Pushing a shifter's thumb lever swings an arm, and on this arm sits a pawl that drives the ratchet round. Design the pawl; 60,000 a year are needed.

Datum: its pivot axis and its seat on the pivot's collar, seen from above, pawl engaged.
- Pivot: 3 mm pin, clip at height 2.85.
- Ratchet: axis at (14.2, 12.6), height 1 to 3, tip radius 15, root 13. The pawl pushes a tooth at (9.5, −0.6), on a face leaning 10.6° from the radius.
- Push: up to 420 N, when a rider leans on the lever at the last gear. It must not jump out.
- At rest a fixed plate, height −2.2 to −1.0 and 15.5 in radius about the ratchet's axis, must hold the pawl clear of the teeth.
- A spring lies round the pin below the seat, reaching 5.7 mm out. Its hook rises to height 1.7 and presses the pawl's outer edge.
- On return, a housing rib meets the pawl 3.1 mm from its pivot.
- Greased, damp.

The pawl works at two levels: a nose in the ratchet and a foot on the fixed plate below. That is awkward to stamp, so it is metal injection moulded in 16MnCr5, case hardened and zinc plated. Its top is one flat face, on which it stands in the furnace.

The body is 2.7 mm thick with a 3.15 mm bore and a round hub of 3.1 mm radius, the surface that meets the rib. Under the nose the foot reaches down to height −2.2. Within 6.5 mm of the pivot the underside is cut away, which clears the spring's legs.

The tooth's reaction passes about 1 mm from the pivot, on the side that turns the nose inward, so a harder push seats it deeper.

The same force runs beside the body and bends it. Just short of the foot, 420 N acts about 2.5 mm outside the middle of a section 2.7 mm wide, which makes roughly 370 MPa with the direct compression, an acceptable level for this steel.

CAD program (OpenSCAD, mm):

```openscad
// Winding pawl. A plate above its spring, with a foot under the nose that rides on the fixed plate at rest.

$fn = 96;
eps = 0.01;

PLAY = 0.15;
CONTROL_Z = -2.2;
ROOT_R = 13;
PIN_D = 3;
PAWL_TOP = 2.7;
PAWL_HUB_R = 3.1;
WINDER_R = 19;
WINDER_ANGLE = 221.5;
WINDER_LEAD = 28;
WINDER_Z = 0;
WINDER_AT = polar(WINDER_R, WINDER_ANGLE);
WIND = WINDER_ANGLE + WINDER_LEAD;

WINDER = about([
    each nose(WIND),
    polar(16.6, WINDER_ANGLE, 1),
    polar(21.6, WINDER_ANGLE + 1, 1),
    polar(18, WIND + 1.6, 1.2)
], WINDER_AT);

function polar(r, angle, corner = undef) =
    let (x = r * cos(angle), y = r * sin(angle))
    is_undef(corner) ? [x, y] : [x, y, corner];

function unit(v) = v / norm(v);

// The points of the arc that rounds the corner at here.
function arc(before, here, after, r) =
    let (
        a = unit(before - here),
        b = unit(after - here),
        half = acos(a * b) / 2,
        start = here + a * (r / tan(half)),
        centre = here + unit(a + b) * (r / sin(half)),
        spoke = start - centre,
        from = atan2(spoke[1], spoke[0]),
        turn = sign(cross(b, a)) * (180 - 2 * half),
        steps = max(2, ceil(abs(turn) * $fn / 360))
    )
    [for (i = [0 : steps]) centre + polar(r, from + turn * i / steps)];

// A pawl's nose, whose working face starts at that angle and ends lean degrees further on; 2 lies flat on a tooth.
function nose(angle, tip = ROOT_R, lean = 2) = [
    polar(tip + 2.9, angle + lean, 0.5),
    polar(tip, angle - 0.05, 0.25),
    polar(tip, angle - 2.4, 0.25),
    polar(tip + 2.9, angle - 7, 1)
];

function about(corners, pivot) =
    [for (c = corners) [c[0] - pivot[0], c[1] - pivot[1], c[2]]];

// The closed outline with the rounded corners.
module outline(corners) {
    n = len(corners);
    points = [for (c = corners) [c[0], c[1]]];
    polygon([
        for (i = [0 : n - 1])
            each arc(points[(i + n - 1) % n], points[i], points[(i + 1) % n], corners[i][2])
    ]);
}

module rod(d, z0, z1) {
    translate([0, 0, z0])
        cylinder(d = d, h = z1 - z0);
}

module pawl() {
    difference() {
        union() {
            difference() {
                translate([0, 0, CONTROL_Z])
                    linear_extrude(PAWL_TOP - CONTROL_Z)
                        outline(WINDER);
                rod(13, CONTROL_Z - eps, WINDER_Z);
            }
            rod(2 * PAWL_HUB_R, WINDER_Z, PAWL_TOP);
        }
        rod(PIN_D + PLAY, CONTROL_Z, PAWL_TOP + 1);
    }
}

pawl();
```
